- The gripping surface of a wheel that throws basketballs; two such wheels squeeze the ball between them.
- It sits on a steel rim, 134 mm across and 60 mm wide. Datum is the rim's axis and mid-plane.
- A fixed finger guard curves round the wheel at 77.5 mm radius. The space between them must be too small for a finger, and they must never touch.
- Balls are 230 to 248 mm across and should run in the middle of the wheel.
- Loads: 400 N squeeze; about 112 N of pull along the rim during a pass; up to 2,000 rpm.
- It must not come loose from the rim or mark the balls.
- Quantity: 1,200 a year, and the maker accepts only modest moulds.

Grip and wear call for a polyurethane, and TPU can be injected straight onto the primed rim. The bond covers the whole rim, so 112 N of pull, spread over a ball's contact patch of some 98 × 56 mm, shears it by only 0.02 MPa.

The outside is 150 mm across, which leaves 2.5 mm to the guard at the edges. Its middle is hollowed by 2 mm in a shallow arc, so that a ball settles on the mid-plane. There the space to the guard widens to 4.5 mm, and this misses the need: a fingertip, above all a child's, can get into a slot of over 4 mm (ISO 13857), and the tread would drag it in. The hollow must be only 1 mm deep. That leaves 77.5 − 74 = 3.5 mm to the guard, and still a seat for the ball, though a weaker one. A flat land of 5 mm at each edge keeps the rim of the hollow from being a thin lip. The cover is 8 mm thick at the lands and 6 mm in the middle.

The mould splits in a plane through the axis and opens sideways, so the hollow isn't an undercut. The side faces lean in by 1 mm over their 8 mm height, which frees them from the mould.

The model, in CadQuery:

```python
"""Tread. Its sides lean in, so that it draws from a mould that parts along the axis."""

import cadquery as cq

WHEEL_D = 150
WHEEL_W = 60
TREAD = 8
HOLLOW, LAND = 2, 5  # of each tread, which centres the ball, and the flat at its edges
RIM_R = WHEEL_D / 2 - TREAD

edge = WHEEL_W / 2 - 1
tread = (
    cq.Workplane("XZ")
    .moveTo(WHEEL_D / 2, LAND - edge)
    .threePointArc((WHEEL_D / 2 - HOLLOW, 0), (WHEEL_D / 2, edge - LAND))
    .lineTo(WHEEL_D / 2, edge)
    .lineTo(RIM_R, WHEEL_W / 2)
    .lineTo(RIM_R, -WHEEL_W / 2)
    .lineTo(WHEEL_D / 2, -edge)
    .close()
    .revolve(360, (0, 0, 0), (0, 1, 0))
)

result = tread
```
